This half housing carries the right wheel's motor and gears on a robot vacuum cleaner, and swings with them. Datum: pivot axis and the housing's back face; x aft, y down, z outboard.

- Motor on the pivot, inboard: Ø24.4 x 30.8, with a boss Ø6.4 x 1.5 on its face and two M2.5 threads at radius 8.5.
- Steel gear pins, 2 x 14, at (10.5, −5.7), (22.3, −8.3), (37.2, −6.6). Axle at (50.3, 0) in a bush Ø9 x 5. Gears reach 11.5 from their shafts, z = 2.2 to 12.1.
- A lid closes it at z = 12.7.
- Chassis: pivot bore Ø28.1, z = −21.5 to −19.9.
- Wheel hub: open ring, Ø27 inside, ends at z = −1. So does the tyre, Ø60.
- Spring, 5.5 N, hooks on at (−6, −28.4), z = 7.
- Lift switch lever, up to z = −6, is pushed from (−5.6, −26.4).
- Stops: roof at y = −22.4, rib at (10.6, 17.1).

It drops 24.7 degrees. Tyre: 8 N of weight, 15 N of thrust. Dusty. 100,000 a year.

One ABS moulding can hold the motor, locate every shaft and be the inner pivot.

A sleeve round the motor, 22 mm long with a 25 mm bore, turns in the chassis's bore. The motor therefore stays in place while the wheel drops, and no separate pivot is needed. The sleeve tapers from 28 mm for draft.

The gear room follows the curved row of shafts. Its back is 1.6 mm thick and its wall 1.9 mm at the foot, at least 0.6 mm clear of the largest gear. Holes for the pins are 0.01 mm under size and the bush's is 0.05 mm; all have chamfered mouths. Floors set their depth; the first pin's floor is the root of the sleeve's wall, level with the motor's face.

Against dust, a ring of 25 mm reaches 1.8 mm into the wheel hub as a labyrinth. A 4 mm post takes the spring: 5.5 N at 5.4 mm above its root is 5 MPa. A finger, 9 mm long, works the lift switch. Four small posts take the lid's screws, and one of them also lands on the lower stop.

The part in build123d (millimetres):

```python
"""Right arm case."""

import functools
from math import asin, atan2, cos, degrees, radians, sin
from build123d import *

SIDES = (1, -1)  # left, right
THIN = 1.6  # small mouldings
DRAFT = 1.0
RIB_DRAFT = 0.6
THIN_FILLET = 0.8
RIB_FILLET = 0.5
PILOT_22 = 1.7
CLEAR_22 = 2.6
BUSH_PRESS, KNURL_PRESS = 0.05, 0.01  # holes are this much under size for bushes, and for knurled pins and shafts
TYRE_D = 60
ARM_X = 106
PIVOT_Z = 30
ARM_HALF = 14
ARM_RIM = 12.7
ARM_CURVE = 42
SLEEVE_L = 22
WHEEL_STAGES = [(0.5, 12, 36), (0.5, 12, 36), (0.6, 13, 37), (0.7, 12, 30)]
GEAR_FROM = 2.2
PIN_SEATS, BUSH_SEAT, BUSH_BOSS = (0, 0.4, 0.4), -2.9, -4  # the gear pins and the inner bush are pressed home to these floors; the first pin's is the root of the motor's sleeve
HORN_R, FINGER_R, HORN_LEAN, EAR_D, POST_D = 29, 27, 12, 5.6, 4
WHEEL_BAY = (84.5, 127, -51.8, 50.4)
MOTOR_SCREW_R, MOTOR_SEAT = 8.5, 1.3  # face threads of the motors, M2.5, and the wall under the screws' heads


def polar(r, angle, about=(0, 0)):
    return about[0] + r * cos(radians(angle)), about[1] + r * sin(radians(angle))


def centres(stage):
    return stage[0] * (stage[1] + stage[2]) / 2


AXLE_Z = TYRE_D / 2
ARM_STEPS = [degrees(2 * asin(centres(stage) / 2 / ARM_CURVE)) for stage in WHEEL_STAGES]
ARM_L = 2 * ARM_CURVE * sin(radians(sum(ARM_STEPS) / 2))
ARM_SLOPE = degrees(asin((PIVOT_Z - AXLE_Z) / ARM_L))
ARM_START = 90 - ARM_SLOPE + sum(ARM_STEPS) / 2
ARM_CENTRE = polar(-ARM_CURVE, ARM_START)
SHAFTS = [polar(ARM_CURVE, ARM_START - sum(ARM_STEPS[:k]), ARM_CENTRE) for k in range(5)]
HORN, FINGER = polar(HORN_R, 90 + HORN_LEAN), polar(FINGER_R, 90 + HORN_LEAN)
BELLY_EAR = polar(ARM_CURVE - ARM_HALF - 1.2, ARM_START - 16, ARM_CENTRE)
ARM_EARS = [polar(ARM_HALF + 2.2, 90 + HORN_LEAN), BELLY_EAR, *[polar(ARM_HALF + 1.2, turn, SHAFTS[4]) for turn in (65, 275)]]
MOTOR_TURN = degrees(atan2(SHAFTS[1][1], SHAFTS[1][0])) + 90


def rect(x0, x1, y0, y1, r=0):
    with BuildSketch() as outline:
        with Locations(((x0 + x1) / 2, (y0 + y1) / 2)):
            if r:
                RectangleRounded(abs(x1 - x0), abs(y1 - y0), r)
            else:
                Rectangle(abs(x1 - x0), abs(y1 - y0))
    return outline.sketch


def centred(w, h, r=0):
    return rect(-w / 2, w / 2, -h / 2, h / 2, r)


def discs(d, *places):
    with BuildSketch() as outline:
        with Locations(*(places or [(0, 0)])):
            Circle(d / 2)
    return outline.sketch


def figure(*points, r=0):
    """A closed outline through points, its corners rounded by r. A point in a list is the middle of an arc."""
    path = [*points, points[0]]
    edges = [Edge.make_three_point_arc(path[k - 1], tuple(point), path[k + 1]) if isinstance(point, list) else Edge.make_line(point, path[k + 1])
             for k, point in enumerate(points) if not isinstance(path[k + 1], list)]
    with BuildSketch() as outline:
        add(Face(Wire(edges)))
        if r:
            fillet(outline.vertices(), r)
    return outline.sketch


def prism(outlines, z0, z1, draft=0, on=Plane.XY):
    """Solids from z0 to z1 above a plane, which narrow by the draft from z0 on."""
    solids = []
    for outline in outlines if isinstance(outlines, list) else [outlines]:
        for face in outline.faces():
            face, rise = face if face.normal_at().Z > 0 else -face, Vector(0, 0, abs(z1 - z0))
            solid = Solid.extrude_taper(face, rise, draft) if draft else Solid.extrude(face, rise)
            solids.append(on.offset(z0).location * (solid if (solid.center().Z > 0) == (z1 > z0) else solid.mirror(Plane.XY)))
    return solids


def level(shape, z):
    """The edges of a shape that lie at height z."""
    return shape.edges().filter_by(lambda edge: all(abs((edge @ t).Z - z) < 1e-4 for t in (0, 0.4, 1)))


def roots(shape, z):
    """The edges along which walls and posts stand on a floor at height z."""
    floor = max((face for face in shape.faces().filter_by(Plane.XY) if abs(face.center().Z - z) < 1e-4), key=lambda face: face.bounding_box().diagonal)
    return [edge for edge in level(shape, z) if edge not in floor.outer_wire().edges()]


def rounded(solid, z, r):
    """A solid with its edges at height z rounded."""
    return solid.fillet(r, level(solid, z))


def footed(solids, z, r, way=1):
    """Walls or posts with a fillet all round the foot, as they stand up (1) or down (-1) from a floor at height z."""
    floor = prism(centred(400, 400), z, z - way * 50)[0]
    whole = floor.fuse(*solids).solid()
    return (whole.fillet(r, roots(whole, z)) - floor).solids()


def pad(outlines, z0, z1, draft=0, on=Plane.XY):
    add(prism(outlines, z0, z1, draft, on))


def pocket(outlines, z0, z1, draft=0, on=Plane.XY):
    add(prism(outlines, z0, z1, draft, on), mode=Mode.SUBTRACT)


def lead_in(d, places, z, way, size=0.5):
    """A chamfer on the mouths of holes that go up (1) or down (-1) from z."""
    pocket(discs(d + 2 * size, *places), z, z + way * size, 45)


def arm_outline(half):
    end = ARM_START - sum(ARM_STEPS)
    outer, inner = ([polar(ARM_CURVE + way * half, a, ARM_CENTRE) for a in (ARM_START, (ARM_START + end) / 2, end)] for way in SIDES)
    return figure(outer[0], list(outer[1]), outer[2], list(polar(half, end - 90, SHAFTS[4])), inner[2], list(inner[1]), inner[0], list(polar(half, ARM_START + 90)))


def arm_lugs():
    tip = EAR_D / 2 + 0.4
    horn = Rot(0, 0, HORN_LEAN) * figure((6, 10), (tip, HORN_R), [0, HORN_R + tip], (-tip, HORN_R), (-6, 10))
    return [horn, discs(EAR_D, *ARM_EARS[1:])]


@functools.cache
def make_left_arm_case():
    axle = SHAFTS[4]
    with BuildPart() as case:
        loft([arm_outline(ARM_HALF), Pos(0, 0, ARM_RIM) * arm_outline(ARM_HALF - 0.25)], ruled=True)
        pad(arm_lugs(), 0, THIN, DRAFT)
        pad(discs(EAR_D - 0.3, *ARM_EARS), THIN, ARM_RIM, RIB_DRAFT)
        add(footed(prism(discs(POST_D, HORN), THIN, ARM_RIM, RIB_DRAFT), THIN, THIN_FILLET))  # the spring's post, whose tip stands in the lid
        pad(discs(CLEAR_22 - 0.1, HORN), ARM_RIM, ARM_RIM + THIN)
        pad(Rot(0, 0, HORN_LEAN) * rect(-1.4, 1.4, ARM_HALF - 1, HORN_R), THIN, 3.3, DRAFT)
        room = loft([Pos(0, 0, THIN) * arm_outline(ARM_HALF - 1.93), Pos(0, 0, ARM_RIM) * arm_outline(ARM_HALF - 1.7)], ruled=True, mode=Mode.PRIVATE)
        add(rounded(room.solid(), THIN, THIN_FILLET), mode=Mode.SUBTRACT)
        tube = prism(discs(2 * ARM_HALF - 0.04), 0, -SLEEVE_L, RIB_DRAFT)  # the motor's sleeve is the inner pivot
        add(tube)
        add(footed(tube, 0, THIN_FILLET, -1)[0] & prism(figure((0, 0), polar(30, -30), polar(30, 45), polar(30, 120)), 0, -2)[0])
        pad([Rot(0, 0, turn) * rect(ARM_HALF - 1, ARM_HALF + 1.3, -0.9, 0.9) for turn in (130, 250)], 0, WHEEL_BAY[0] + THIN + 0.35 - ARM_X, RIB_DRAFT)
        pad([Rot(0, 0, turn) * rect(ARM_HALF - 1, ARM_HALF + 1.3, -0.9, 0.9) for turn in (130, 250)], 0, THIN)
        add(rounded(prism(discs(25), -SLEEVE_L, 0, RIB_DRAFT)[0], 0, THIN_FILLET), mode=Mode.SUBTRACT)
        add(footed(prism(discs(4.1, FINGER), 0, -9, RIB_DRAFT), 0, THIN_FILLET, -1))  # works the lift switch
        add(footed(prism(discs(12.6, axle), 0, BUSH_BOSS, DRAFT), 0, THIN_FILLET, -1))
        pad(discs(4.4, *SHAFTS[2:4]), 0, PIN_SEATS[1] - 0.9)
        add(footed(prism(discs(25, axle) - discs(22, axle), 0, -2.8), 0, RIB_FILLET, -1))  # labyrinth
        pad(discs(4.6, *SHAFTS[1:4]) + discs(12.2, axle), THIN, GEAR_FROM - 0.1, 10)
        pocket(discs(9 - BUSH_PRESS, axle), BUSH_SEAT, GEAR_FROM)
        pocket(discs(9.05, axle), GEAR_FROM, -0.4, DRAFT)
        pocket(discs(6, axle), BUSH_SEAT, BUSH_BOSS, DRAFT)
        lead_in(9 - BUSH_PRESS, [axle], GEAR_FROM - 0.1, -1)
        for at, seat in zip(SHAFTS[1:], PIN_SEATS):
            pocket(discs(2 - KNURL_PRESS, at), seat, GEAR_FROM)
        lead_in(2 - KNURL_PRESS, SHAFTS[1:4], GEAR_FROM - 0.1, -1, 0.3)
        motor_screws = [polar(way * MOTOR_SCREW_R, MOTOR_TURN) for way in SIDES]
        pocket(discs(6.5) + discs(2.7, *motor_screws), 0, THIN)
        pocket(discs(5.4, *motor_screws), MOTOR_SEAT, THIN)
        pocket(discs(PILOT_22, *ARM_EARS), ARM_RIM, THIN, RIB_DRAFT)
    return case.part


with BuildPart() as case:
    add(make_left_arm_case().mirror(Plane.XZ))

result = case.part
```
